A toy's clockwork needs its power spring. It works between a turning arbor and a fixed cup round it.

The arbor is 4.4 in diameter. It has a hook 1.6 across and 0.5 high, undercut, halfway along the spring's width. The cup is 19.6 inside and 8.8 deep, with a slit 1.8 wide through its wall, parallel to the axis, for the outer end.

Wound tight, the spring should give 70 to 80 N mm; more would overload the wheels. Four turns later it must still give at least 25 N mm. It is wound clockwise, seen from the key, until the coils are tight, and that is the only stop. Plan on 1,000 windings, with a trace of oil. We use 16,000 a year.

The torque band and the cup's depth settle the strip. I use hardened spring steel 7.94 wide, which leaves 0.86 of the depth free, and 0.2 thick. At 1400 MPa it gives 1400 × 7.94 × 0.2²/6 = 74 N mm.

Length sets how fast that falls. Of its 615 mm about 600 can flex, so the rate is 206,000 × 7.94 × 0.2³/12 × 6.28/600 = 11.4 N mm a turn, and about 28 remains after four turns. The strip fills 615 × 0.2 = 123 mm² of the 287 mm² between arbor and cup, which leaves room for the coils to move.

The strip is punched, then coiled. Free of the cup, it must stand 74/11.4 = 6.5 turns from tight. The program shows it run down in the cup, 5.5 turns from tight, where it still gives 11 N mm. Coiled to that shape, it would give only 5.5 × 11.4 = 63 N mm wound tight, which is too little. Its first coil hugs the arbor, and a square eye of 2.2 near the end drops over the hook. The next coil is spaced to pass above the hook. The outer end turns back at R0.9 round the edge of the cup's slit. Both ends are bent tightly, so the life of 1,000 windings has to be tested there.

The part in CadQuery (millimetres):

```python
"""Mainspring. Its z points away from the key, and clockwise below is as seen from +z."""

from math import copysign, cos, radians, sin
import cadquery as cq

SLIP = 0.03  # between walls that nest
PLAY = 0.1
CUP_D = 20.2
CUP_T = 0.3
STRIP_W, STRIP_T, SPRING_TURNS, SPRING_HOOK_R, SPRING_TAIL = 7.938, 0.2, 15, 0.9, 1.5  # 615 long, it fills 43% of the cup's free ring
SPRING_EYE, SPRING_TIP = 2.2, 70  # its square eye lies this angle from its tip, in a first coil that hugs the arbor
ARBOR_D = 4.4
HOOK_H = 0.5


def polar(r, angle, centre=(0, 0)):
    return centre[0] + r * cos(radians(angle)), centre[1] + r * sin(radians(angle))


SPRING_FIRST_R, SPRING_OUTER_R = (ARBOR_D + STRIP_T) / 2 + SLIP / 2, CUP_D / 2 - CUP_T - STRIP_T / 2 - SLIP
SPRING_SECOND_R = (ARBOR_D + STRIP_T) / 2 + HOOK_H + PLAY  # where it passes over the hook


def mainspring_arcs():
    """Radius and angle, clockwise, of the first coil, of each half coil after it, and of the hook round the cup's slit."""
    step = (SPRING_OUTER_R - SPRING_SECOND_R) / (2 * SPRING_TURNS)
    radii = [SPRING_FIRST_R, *(SPRING_SECOND_R + k * step for k in range(2 * SPRING_TURNS + 1))]
    return [(SPRING_FIRST_R, SPRING_TIP), (SPRING_FIRST_R, 180), *(((a + b) / 2, 180) for a, b in zip(radii, radii[1:])), (SPRING_HOOK_R, -180)]


def mainspring_side(s):
    """Points along one side of the strip: its tip, the middle and end of each arc, and the end of its tail."""
    point, out = polar(SPRING_FIRST_R, SPRING_TIP), SPRING_TIP
    points = [polar(SPRING_FIRST_R + s * STRIP_T / 2, SPRING_TIP)]
    for r, angle in mainspring_arcs():
        r = copysign(r, angle)  # the hook bends the other way
        centre = polar(-r, out, point)
        points += [polar(r + s * STRIP_T / 2, out - turn, centre) for turn in (angle / 2, angle)]
        out -= angle
        point = polar(r, out, centre)
    return [*points, polar(SPRING_TAIL, out - 90, points[-1])]


# Run down, 5.5 turns from tight; its coils are spaced evenly
inner, outer = mainspring_side(-1), mainspring_side(1)[::-1]
outline = cq.Workplane("XY").moveTo(*inner[0])
for middle, end in zip(inner[1:-1:2], inner[2:-1:2]):
    outline = outline.threePointArc(middle, end)
outline = outline.lineTo(*inner[-1]).lineTo(*outer[0]).lineTo(*outer[1])
for middle, end in zip(outer[2::2], outer[3::2]):
    outline = outline.threePointArc(middle, end)

eye = cq.Workplane("XY", origin=(0, 0, STRIP_W / 2)).box(
    SPRING_FIRST_R + STRIP_T / 2 + SLIP, SPRING_EYE, SPRING_EYE, centered=(False, True, True)
)
spring = outline.close().extrude(STRIP_W).cut(eye)

result = spring
```
